- Front half of a robot joint's body. Stations are mm behind the mounting face, on the output axis.
- Fixed link: four M5 screws on a 46 mm square, reaching 9.
- Output flange, Ø47, turns in the front opening as far as 2.5.
- Ball bearing 45 x 55 x 6 at 2.5 to 8.5; only its outer ring, beyond Ø52.5, may be touched.
- Ring gear, body Ø54: four lugs 19.9 wide at the side centres, 8 to 16, flush outside. They bring 47 N m at stall.
- Motor housing: joint face at 18.5, spigot Ø59.96 forward to 16. Eight M2 threads, 6.5 deep, at (±27, ±19) and (±19, ±27). A 2 mm dowel stands 3 proud, 33 out at 135°.
- Its outline continues here: 60 square, corners on Ø72 with R3 blends, R30 side swells between R45 hollows 0.75 deep.
- Tilt on the bearing: 10 N m. Dusty rooms. 1,500 a year.

The bearing and the motor housing must share one axis, so every seat opens to the rear and is bored in one set-up. The part is milled from 6061-T6; the mounting face follows.

The bearing seat is Ø55.02, close enough for retaining compound, and ends on a shoulder that touches only the outer ring. The Ø47.7 opening leaves 0.35 mm round the flange, to keep coarse dirt out.

The 20 mm windows run open to the joint face, or the ring gear could not slide in. Each lug pushes with 47/(4 x 0.028) = 420 N on about 20 mm², or 21 MPa, which aluminium bears easily.

The eight screws enter from the front through Ø4 bores 12 deep. M2 x 12 screws then reach 5.5 mm into their threads. The M5 threads are 10 deep, with 1 mm of wall left toward the trimmed corner. A half-round groove surrounds the opening.

The model, in CadQuery:

```python
"""Gear housing."""

from math import cos, hypot, radians, sin, sqrt, tan
import cadquery as cq

WIDTH = 60
CORNER_D = 72
HOLLOW_R = 45  # two hollows a side, tangent to the R30 swell between them
HOLLOW_DEPTH = 0.75
CORNER_BLEND = 3
WINDOW_Z = 8  # a lug of the ring gear lies flush in a window on each side, the round spigot behind it
SPIGOT_Z = 16
SPLIT_Z = 18.5  # the housings meet flush where the side windows end, so that the ring gear can go in
WINDOW_W = 20
LEAD_IN = 0.3
SLIP = 0.04  # the motor housing's spigot is this much smaller than the body's width
REGISTER = 0.01  # on the diameter of a pilot that sets the gears' centres
PRESS = 0.02  # added to the dowel's diameter, so that this housing's hole slips over it
BOND = 0.02  # on the diameter of a close seat for retaining compound
MOUNT_SQUARE = 46
MOUNT_THREAD = 5  # 4 x M5 for the fixed link, in Ø4.2 holes
MOUNT_DEPTH = 10
TIE_OFFSET = 4  # the assembly screws lie in a line with the M5 thread
TIE_BORE_D = 4
TIE_SEAT_Z = 12
GROOVE_D = 50
GROOVE_R = 1.5
FLANGE_D = 47
FLANGE_GAP = 0.35
LIP_Z = 1.1  # the groove's inner edge ends in a land
LIP_D = FLANGE_D + 2 * FLANGE_GAP
PITCH = {1.6: 0.35, 2: 0.4, 3: 0.5, 4: 0.7, 5: 0.8}
TAP_DRILL = {1.6: 1.25, 2: 1.6, 3: 2.5, 4: 3.3, 5: 4.2}
CLEARANCE = {2: 2.4, 3: 3.4}
RUN_OUT = 3  # pitches of drilled hole under a thread
DRILL_POINT = 140
RUNNING_GAP = 0.3
MAIN_D = 55
MAIN_SHOULDER_D = 52.5
MAIN_Z = 2.5
MAIN_RELIEF = 0.2
MAIN_SEAT_D = MAIN_D + BOND
RING_ROOM_D = 57
SPIGOT_D, SPIGOT_SEAT_Z = WIDTH - SLIP, SPIGOT_Z - RUNNING_GAP
SPIGOT_SEAT_D = SPIGOT_D + REGISTER
CLOCK_D, CLOCK_LENGTH, CLOCK_R, CLOCK_ANGLE = 2, 6, 33, 135
CLOCK_HOLE_DEPTH = CLOCK_LENGTH / 2 + 1
MOUNT_HOLES = [(i * MOUNT_SQUARE / 2, j * MOUNT_SQUARE / 2) for i, j in ((1, 1), (-1, 1), (-1, -1), (1, -1))]
TIE_HOLES = [(x + k * TIE_OFFSET * (1 if x > 0 else -1), y - k * TIE_OFFSET * (1 if y > 0 else -1)) for x, y in MOUNT_HOLES for k in (1, -1)]


def polar(r, angle):
    """The point r out along a ray."""
    return r * cos(radians(angle)), r * sin(radians(angle))


def turned(points):
    """(diameter, z) corners revolved about the axis."""
    return cq.Workplane("XZ").polyline([(d / 2, z) for d, z in points]).close().revolve(360, (0, 0, 0), (0, 1, 0))


def drilled(d, depth):
    """A drilled hole with its point, to subtract."""
    point = d / 2 / tan(radians(DRILL_POINT / 2))
    return turned([(0, 0), (d, 0), (d, -depth), (0, -depth - point)])


def tapped(size, depth):
    """A blind thread at its major diameter over its tap drill, to subtract."""
    core, bottom = TAP_DRILL[size], depth + RUN_OUT * PITCH[size]
    point = core / 2 / tan(radians(DRILL_POINT / 2))
    return turned([(0, 0), (size, 0), (size, -depth), (core, -depth), (core, -bottom), (0, -bottom - point)])


def body():
    """The square with trimmed corners and wavy sides."""
    swell = WIDTH / 2
    out = swell - HOLLOW_DEPTH + HOLLOW_R
    aside = sqrt((swell + HOLLOW_R) ** 2 - out ** 2)
    touch = swell / (swell + HOLLOW_R)
    rise = sqrt(HOLLOW_R ** 2 - (swell - aside) ** 2)
    side = (
        cq.Workplane("XY")
        .moveTo(out * touch, -aside * touch)
        .threePointArc((swell, 0), (out * touch, aside * touch))
        .threePointArc((out - HOLLOW_R, aside), (out - rise, swell))
        .lineTo(WIDTH, swell)
        .lineTo(WIDTH, -swell)
        .lineTo(out - rise, -swell)
        .threePointArc((out - HOLLOW_R, -aside), (out * touch, -aside * touch))
        .close()
        .extrude(SPLIT_Z)
    )
    block = cq.Workplane("XY").circle(CORNER_D / 2).extrude(SPLIT_Z)
    for angle in (0, 90, 180, 270):
        block = block.cut(side.rotate((0, 0, 0), (0, 0, 1), angle))
    return (
        block.edges("|Z")
        .filter(lambda e: abs(hypot(e.Center().x, e.Center().y) - CORNER_D / 2) < 0.01)
        .fillet(CORNER_BLEND)
    )


# lip with its half-round groove, bearing seat, room for the ring gear, spigot seat
bore = turned([
    (0, 0), (GROOVE_D, 0), (GROOVE_D, LIP_Z), (LIP_D, LIP_Z), (LIP_D, MAIN_Z - MAIN_RELIEF),
    (MAIN_SHOULDER_D, MAIN_Z - MAIN_RELIEF), (MAIN_SHOULDER_D, MAIN_Z), (MAIN_SEAT_D, MAIN_Z), (MAIN_SEAT_D, WINDOW_Z - LEAD_IN),
    (MAIN_SEAT_D + 2 * LEAD_IN, WINDOW_Z), (RING_ROOM_D, WINDOW_Z), (RING_ROOM_D, SPIGOT_SEAT_Z), (SPIGOT_SEAT_D, SPIGOT_SEAT_Z),
    (SPIGOT_SEAT_D, SPLIT_Z - LEAD_IN), (SPIGOT_SEAT_D + 2 * LEAD_IN, SPLIT_Z), (0, SPLIT_Z)])
groove = cq.Workplane(obj=cq.Solid.makeTorus(GROOVE_D / 2, GROOVE_R))
housing = body().cut(bore).cut(groove)

# windows for the ring gear's lugs
window = cq.Workplane("XY", origin=(0, 0, WINDOW_Z)).rect(CORNER_D, WINDOW_W).extrude(SPLIT_Z)
housing = housing.cut(window.union(window.rotate((0, 0, 0), (0, 0, 1), 90)))

thread = tapped(MOUNT_THREAD, MOUNT_DEPTH).val()
housing = (
    housing.faces("<Z").workplane(origin=(0, 0, 0))
    .pushPoints(MOUNT_HOLES)
    .cutEach(lambda loc: thread.moved(loc), True)
)
housing = (
    housing.faces("<Z").workplane(origin=(0, 0, 0))
    .pushPoints(TIE_HOLES)
    .cboreHole(CLEARANCE[2], TIE_BORE_D, TIE_SEAT_Z)
)
housing = housing.cut(drilled(CLOCK_D + PRESS, CLOCK_HOLE_DEPTH).translate((*polar(CLOCK_R, CLOCK_ANGLE), SPLIT_Z)))

result = housing
```
